In a vibrating bowl, washers and nuts up to 16 mm across climb a ledge made of separate pieces that follow one another inside a 45 degree cone. The cone starts at 150 mm radius at the bowl's floor, which is the datum for heights. This piece covers 120 degrees of the climb: its underside begins 43 mm above the floor, just below the end of the piece before it at 48.5 mm, and ends at 68 mm, above the next one's start at 62.5 mm. The bowl twists and lifts 50 times a second, and people reach into it. Forty bowls are built a year.

A true helix would have to be formed. Instead this piece is a flat blank laid in a leaning plane, so it is only laser-cut from 2 mm stainless 304, which also welds to the cone.

Over its 120 degrees it climbs 25 mm, and nowhere steeper than the plane's own slope: 25 / 330 = 0.076, or 4.3 degrees. The plane is turned so that for the first 80 degrees it leans outward, which keeps the parts against the cone. Only the last 40 degrees lean slightly inward. The parts then drop 5.5 mm on to the next piece and cannot catch on its end.

The ledge is 30 mm wide, room for a 16 mm part that does not lie quite at the wall. Its outer edge follows the cone with 0.3 mm left for fitting and welding. The free inner edge is broken by 0.3 mm for the hands, and so are the top and bottom edges of both ends and their upright inner corners. With the inner edge alone broken, the 30 mm edge from which the parts drop would stay as the laser leaves it, open to a hand and up to 5.5 mm above the next piece. The lower end's inner corner needs it as well, for it juts 5.5 mm farther into the bowl than the end of the piece before it. Only the outer edge, which is welded, stays as cut.

CAD program (build123d, mm):

```python
"""Fourth spiral, drawn flat in its own leaning plane: z = 0 is its underside, and the origin lies on the bowl's axis, 57.4 above the floor."""

import math
from collections import defaultdict
from build123d import *

EDGE_BREAK = 0.3  # on the cut edges that a hand meets; where the router or the tumbler breaks them it is not drawn
RIM_R = 0.5  # the bowl's walls, over which it is filled by hand, are rounded instead
SHEET = 2
CONE_R = 150
SPIRAL_W = 30
SPIRAL_RISE = 25
SPIRAL_DROP = 5.5
SPIRAL_FOOT = 4
FEATHER_EDGE = 0.1
FLIGHTS = [(0, 50, FEATHER_EDGE - SHEET, 9), *[(-80, last, SPIRAL_FOOT + k * (SPIRAL_RISE - SPIRAL_DROP), rise) for k, (last, rise) in enumerate([(40, SPIRAL_RISE)] * 5 + [(15, 16)])]]
INNER_R = 250
Z = Vector(0, 0, 1)


def sin(angle):
    return math.sin(math.radians(angle))


def cos(angle):
    return math.cos(math.radians(angle))


def level(p):
    return Vector(p.X, p.Y, 0)


def dressed(blank, where=lambda p: True, rounded=False):
    """Sheet that fits neither tumbler nor router has its cut edges broken by hand; where picks them by their middles."""
    with BuildPart() as piece:
        add(blank)
        normals = defaultdict(list)
        for face in piece.faces():
            for edge in face.edges():
                normals[edge].append(face.normal_at(edge @ 0.5))
        sharp = [edge for edge, n in normals.items() if abs(n[0].dot(n[-1])) < 0.5]
        edges = [edge for edge in sharp if edge.length > 2 * SHEET and not edge.is_closed and where(edge @ 0.5)]
        if rounded:
            fillet(edges, RIM_R)
        else:
            chamfer(edges, EDGE_BREAK)
    return piece.part


def spiral_plane(k):
    """Flight k of the spiral lies in a plane that leans toward the cone for most of its arc: its slope, and its height over the floor at the axis."""
    first, last, start, rise = FLIGHTS[k]
    slope = rise / ((CONE_R + start + rise) * sin(last) - (CONE_R + start) * sin(first))
    return slope, start - slope * (CONE_R + start) * sin(first)


def flat_track(outer, inner, mode=Mode.ADD):
    """A flat track between two edges, each drawn as arcs through its points."""
    with BuildSketch() as plan:
        with BuildLine():
            for edge in (outer, inner):
                for k in range(0, len(edge) - 2, 2):
                    ThreePointArc(*edge[k:k + 3])
            Line(outer[0], inner[0])
            Line(outer[-1], inner[-1])
        make_face()
    extrude(plan.sketch, SHEET, dir=Z, mode=mode)


def in_slope(radius, angle, slope):
    return radius * cos(angle), radius * sin(angle) * math.hypot(1, slope)


def spiral(k, angles=None):
    """Its outer edge follows the cone, or the wall above it, and it ends a step above the start of the next"""
    (slope, height), (first, last, *_) = spiral_plane(k), FLIGHTS[k]
    angles = angles or [first + 0.3 + (last - first - 0.6) * n / 4 for n in range(5)]
    radii = [min((CONE_R + height) / (1 - slope * sin(a)) - 0.3, INNER_R - 0.2) for a in angles]
    with BuildPart() as track:
        flat_track(*([in_slope(r - less, a, slope) for r, a in zip(radii, angles)] for less in (0, SPIRAL_W)))
    return track.part


blank = spiral(3)
k = 3

slope, height = spiral_plane(k)
first, last, *_ = FLIGHTS[k]

# The inner edge and both ends are broken; the outer edge, which follows the cone, is welded
broken = dressed(blank, lambda p: level(p).length < CONE_R + height + slope * p.Y - SPIRAL_W / 4)

with BuildPart() as track:
    add(broken)
    with BuildSketch() as corners_off:  # the ends' upright inner corners, which are too short for dressed to pick
        for a, way in ((first + 0.3, 225), (last - 0.3, 135)):
            corner = in_slope((CONE_R + height) / (1 - slope * sin(a)) - 0.3 - SPIRAL_W, a, slope)
            with Locations(Pos(*corner) * Rot(0, 0, a + way) * Pos(-EDGE_BREAK * cos(45), 0)):
                Rectangle(SHEET, SHEET, align=(Align.MIN, Align.CENTER))
    extrude(corners_off.sketch, SHEET, dir=Z, mode=Mode.SUBTRACT)

result = track.part
```
